- Holds an upright instrument tube on a survey float at any height and heading, and carries a folding antenna bracket. Set by hand; the tube must not drop when released.
- Datum: tube axis, on the mounting plate's top. x aft, port is −y.
- Tube: plain, 51 mm, 0.45 kg.
- Plate: M4 nuts at x 31, y ±29, for screws from above; one M4 screw from below at x −31, y −29.
- Bracket: its arms are 84 mm apart inside, with a 1 mm washer each side. M5 pivot screws at x 13.5, z 17; M5 lock screws at x −12.5, z 17.
- Bought cam lever: M5 rod across the float at x −52, z 15, with 1 mm of throw.
- Loads: 3 N m of friction at the pivots; 50 N sideways, 213 mm up.
- Wet, sunny, sandy. 100 a year.

The jaws must flex without marking a plastic tube, and must not swell in water. That suits acetal, milled from a block and slit last.

The arms set the width at 82 mm. The height is 30 mm and the bore 51.2. Closing 0.2 mm of play takes 0.63 mm at the slit, which leaves the cam about 0.4 mm to squeeze. The slit is 3 mm, so the jaws grip before the lug's faces meet. The port jaw is screwed down from below, and the starboard one is left free to flex.

A groove 54.5 mm across takes a 51 × 2 O-ring, squeezed by 0.25 mm, whose drag holds the released tube. A 30° lead-in guides the tube.

The side holes are 12 mm deep and stop short of the bore. At the pivots they are 6 mm, for heat-set inserts that the bracket's turning can't unscrew. At the locks they are 7.2 mm, for self-tapping ones.

CAD program (build123d, mm):

```python
"""Clamp."""

from math import radians, tan
from build123d import *

PILOT_D = {4: 5.8, 5: 7.2, 6: 9}
PLATE_T = 3
M5_CLEAR = 5.5
M4_CLEAR = 4.5
PLATE_TOP = PLATE_T  # the plate lies on the deck
CLAMP_W, CLAMP_H, CLAMP_R, CLAMP_EDGE = 82, 30, 9, 2
CLAMP_BORE = 51.2  # for the profiler's 51 mm tube
BORE_LEAD, LEAD_ANGLE, BORE_EDGE = 2, 30, 0.5  # the bore's mouth and its lower edge
DRAG_Z = 6
DRAG_GROOVE_D = 54.5
DRAG_GROOVE_W = 2.8
LUG_TIP, LUG_W, LUG_R, LUG_ROOT_R = -65, 20, 12, 4.2
SLIT = 3  # the jaws grip the tube before they meet
ROD_X = -52
FOOT_X, FOOT_Y, FOOT_CBORE, FOOT_CBORE_H = 31, 29, 9.5, 5.8
PILOT_L = 12
PIVOT_INSERT_D = 6
PIVOT_X, PIVOT_Z, LOCK_R = 13.5, PLATE_TOP + 17, 26


def tand(angle):
    return tan(radians(angle))


def on_clamp(x, hand):
    """A place on the clamp's side at the height of the pivot, z outward. Its height counts from under the plate; the holes are set down by PLATE_TOP to the clamp's own origin, on the plate's top."""
    return Pos(x, hand * CLAMP_W / 2, PIVOT_Z) * Rot(-hand * 90, 0, 0)


def up(z):
    return Pos(0, 0, z)


HANDS = (-1, 1)
PIVOT_POINTS = [on_clamp(PIVOT_X, hand) for hand in HANDS]
LOCK_POINTS = [on_clamp(PIVOT_X - LOCK_R, hand) for hand in HANDS]
FOOT_POINTS = [Pos(FOOT_X, hand * FOOT_Y) for hand in HANDS]
FLIP = Rot(180, 0, 0)
JAW_POINT = Pos(-FOOT_X, -FOOT_Y) * FLIP  # a third screw holds the port jaw from below; the starboard jaw flexes
DOWN = (Align.CENTER, Align.CENTER, Align.MAX)


def clamp_outline():
    with BuildSketch() as outline:
        RectangleRounded(CLAMP_W, CLAMP_W, CLAMP_R)
        Rectangle(-LUG_TIP, LUG_W, align=(Align.MAX, Align.CENTER))
        fillet([v for v in outline.vertices() if v.X < 0.01 - CLAMP_W / 2 and abs(v.Y) < LUG_W], LUG_ROOT_R)
    return outline.sketch


# Drawn unstrained; the shut cam takes up the bore's play with about 0.6 mm of its stroke and squeezes with the rest
with BuildPart() as clamp:
    extrude(clamp_outline(), CLAMP_H)
    fillet(clamp.edges().group_by(Axis.Z)[-1], CLAMP_EDGE)
    with BuildSketch(Plane.XZ):  # the lug's round nose
        with Locations((LUG_TIP, CLAMP_H / 2)):
            Rectangle(2 * LUG_R, 2 * CLAMP_H)
            RectangleRounded(3 * LUG_R, CLAMP_H, LUG_R, align=(Align.MIN, Align.CENTER), mode=Mode.SUBTRACT)
    extrude(amount=LUG_W, both=True, mode=Mode.SUBTRACT)
    Cylinder(CLAMP_BORE / 2, 3 * CLAMP_H, mode=Mode.SUBTRACT)
    chamfer([e for e in clamp.edges().filter_by(GeomType.CIRCLE).group_by(Axis.Z)[0] if abs(e.radius - CLAMP_BORE / 2) < 0.01], BORE_EDGE)
    with Locations(up(CLAMP_H)):
        Cone(CLAMP_BORE / 2, CLAMP_BORE / 2 + BORE_LEAD, BORE_LEAD / tand(LEAD_ANGLE), align=DOWN, mode=Mode.SUBTRACT)
    with Locations(up(DRAG_Z)):
        Cylinder(DRAG_GROOVE_D / 2, DRAG_GROOVE_W, mode=Mode.SUBTRACT)
    with Locations((LUG_TIP, 0, 0)):
        Box(-2 * LUG_TIP - CLAMP_BORE / 2, SLIT, 3 * CLAMP_H, mode=Mode.SUBTRACT)
    with Locations(up(CLAMP_H)):
        with Locations(*FOOT_POINTS):
            CounterBoreHole(M4_CLEAR / 2, FOOT_CBORE / 2, FOOT_CBORE_H)
    with Locations(Pos(ROD_X, 0, CLAMP_H / 2) * Rot(90, 0, 0)):
        Cylinder(M5_CLEAR / 2, 2 * LUG_W, mode=Mode.SUBTRACT)
    with Locations(JAW_POINT):
        Cylinder(PILOT_D[4] / 2, 2 * PILOT_L, mode=Mode.SUBTRACT)
    for places, diameter in ((PIVOT_POINTS, PIVOT_INSERT_D), (LOCK_POINTS, PILOT_D[5])):
        with Locations([up(-PLATE_TOP) * place for place in places]):
            Cylinder(diameter / 2, 2 * PILOT_L, mode=Mode.SUBTRACT)

result = clamp.part
```
